Sixty times a year we need the upright shaft that takes a worm reducer's torque up to a chain wheel. Heights are from the top of the reducer's hollow shaft.

- **Reducer:** bore 25 mm with keyway, from 0 down to -92 mm. The shaft must not drop through it.
- **Clamp collar:** bore 25 mm, 15 mm long, directly below the reducer. It keeps the shaft from rising.
- **Torque limiter with sprocket:** bore 25 mm with keyway, from 54 to 112 mm, with the chain at 85 mm. It needs a seat to stand on.
- **Keys:** 8 x 7 x 28 mm for both.
- **Room:** at 47 to 49 mm the shaft passes a slot 38 mm wide. A cover lies at 120 mm, and the base plate at -134 mm. Above the cover, from 131 mm up, are the arms of a turning bowl. With a gap turned over the shaft, a part 130 mm across passes between them.

It turns at 43 rpm. The limiter slips at 70 N m, when the chain pulls with 660 N. To change the gearmotor, fitters slacken the collar and draw the shaft out upward. The hall is dry.

Reducer and limiter both have 25 mm bores, and both need a shoulder. So the shaft is 25 mm at each end and 32 mm in the 54 mm between. One shoulder rests on the reducer, and the other carries the limiter at its height. The thick part passes the slot with 3 mm on each side. Below it the shaft is nowhere wider than 25 mm, and the key slides up its keyway, so the shaft slides up out of the reducer once the collar is slack. But the limiter stands on the upper shoulder and rises with it, and its sprocket, 220 mm across, can't pass between the bowl's arms. So fitters first take off the cover, the chain, and the limiter's nut and sprocket; the limiter's hub then comes out with the shaft. That nut sets the slip torque, and must be set to 70 N m again afterwards.

I use bright C45 bar, turn both ends, mill two key seats and grind the 25 mm lengths between centres. An undercut at each shoulder lets the hubs seat fully.

The weak place is the undercut at the reducer's mouth, 24.4 mm thick. Bending there is 660 x 85/1,426 = 39 MPa, and torsion 70,000/2,852 = 25 MPa, both low for C45. A key takes 70/0.0125 = 5.6 kN.

The shaft is 222 mm long. It ends 1 mm below the collar and 2 mm above the limiter's top.

CAD program (build123d, mm):

```python
"""Output shaft. Heights z are from the floor: the top of the reducer's hollow shaft, the brief's zero, is at z = 986."""

import math
from build123d import *

HUB_LOW = 1075
SHAFT_D = 25
KEY_W = 8
KEY_L = 28
TOOTH_W = 8
UPPER_CHAIN_Z = HUB_LOW - TOOTH_W / 2
WORM_Z = 940
WORM_SHAFT = 46
LIMITER_Z = 1040
OUTPUT_TOP = 1100


def sin(a):
    return math.sin(math.radians(a))


def tan(a):
    return math.tan(math.radians(a))


def rounded(points):
    """Start, middle and end of the arc at each corner (x, y) or (x, y, radius)."""
    corners = []
    for before, here, after in zip(points[-1:] + points[:-1], points, points[1:] + points[:1]):
        p, r = Vector(*here[:2]), here[2] if len(here) > 2 else 0
        a, b = (Vector(*before[:2]) - p).normalized(), (Vector(*after[:2]) - p).normalized()
        half = a.get_angle(b) / 2
        corners.append((p + a * (r / tan(half)), p + (a + b).normalized() * (r / sin(half) - r), p + b * (r / tan(half))) if r else (p, p, p))
    return corners


def outline(points):
    """A face from corners (x, y) or (x, y, radius)."""
    corners, edges = rounded(points), []
    for (start, middle, end), following in zip(corners, corners[1:] + corners[:1]):
        if start != end:
            edges.append(Edge.make_three_point_arc(start, middle, end))
        if (following[0] - end).length > 1e-6:
            edges.append(Edge.make_line(end, following[0]))
    face = Face(Wire(edges))
    return face if face.normal_at().Z > 0 else -face


def lathe(points, place=Location(), mode=Mode.ADD):
    """Revolves corners (r, z) or (r, z, radius) about z."""
    revolve(place * Plane.XZ.location * outline(points), Axis.Z.located(place), mode=mode)


def barrel(d, low, high, edge=1):
    """The corners of a round length with both ends chamfered; of a bore, if edge is negative."""
    return [(d / 2 - edge, low), (d / 2, low + abs(edge)), (d / 2, high - abs(edge)), (d / 2 - edge, high)]


def relief(d, shoulder, way, depth=0.3):
    """The undercut of a seat that runs up (way 1) or down from its shoulder; in a bore, depth is negative."""
    return (d / 2, d / 2 - depth, *sorted((shoulder, shoulder + 2 * way)))


def turned(outside, bore=None, grooves=()):
    """Revolves an outside and a bore, both listed upward, and cuts grooves (radius, floor, from, to)."""
    lathe([*outside, *(bore or [(0, outside[0][1]), (0, outside[-1][1])])[::-1]])
    for r, floor, low, high in grooves:
        lathe([(r, low), (floor, low), (floor, high), (r, high)], mode=Mode.SUBTRACT)


def prism(face, plane, start, end, mode=Mode.ADD):
    """Extrudes a face, drawn on a plane, between two distances from it."""
    extrude(plane.offset(start) * face, end - start, dir=plane.z_dir, mode=mode)


def rectangle(w, h, r=0, at=(0, 0)):
    return outline([(at[0] + x * w / 2, at[1] + y * h / 2, r) for x, y in ((-1, -1), (1, -1), (1, 1), (-1, 1))])


def keyseat(z):
    """Cuts the seat of an 8 x 7 key on the +x side of a 25 shaft (keyed shaft 25)."""
    prism(rectangle(KEY_W, KEY_L, KEY_W / 2, (0, z)), Plane.YZ, SHAFT_D / 2 - 4, SHAFT_D, Mode.SUBTRACT)


OUTPUT_KEY_ZS, OUTPUT_LOW, OUTPUT_SHOULDERS = (WORM_Z, UPPER_CHAIN_Z), WORM_Z - WORM_SHAFT - 16, (WORM_Z + WORM_SHAFT, LIMITER_Z)
OUTPUT_OUTSIDE = [*barrel(SHAFT_D, OUTPUT_LOW, OUTPUT_TOP)[:2], (SHAFT_D / 2, OUTPUT_SHOULDERS[0]), *barrel(32, *OUTPUT_SHOULDERS, 0.5),
                  (SHAFT_D / 2, OUTPUT_SHOULDERS[1]), *barrel(SHAFT_D, OUTPUT_LOW, OUTPUT_TOP)[2:]]
OUTPUT_RELIEFS = [relief(SHAFT_D, OUTPUT_SHOULDERS[0], -1), relief(SHAFT_D, OUTPUT_SHOULDERS[1], 1)]

with BuildPart() as shaft:
    turned(OUTPUT_OUTSIDE, grooves=OUTPUT_RELIEFS)
    for z in OUTPUT_KEY_ZS:
        keyseat(z)

result = shaft.part
```
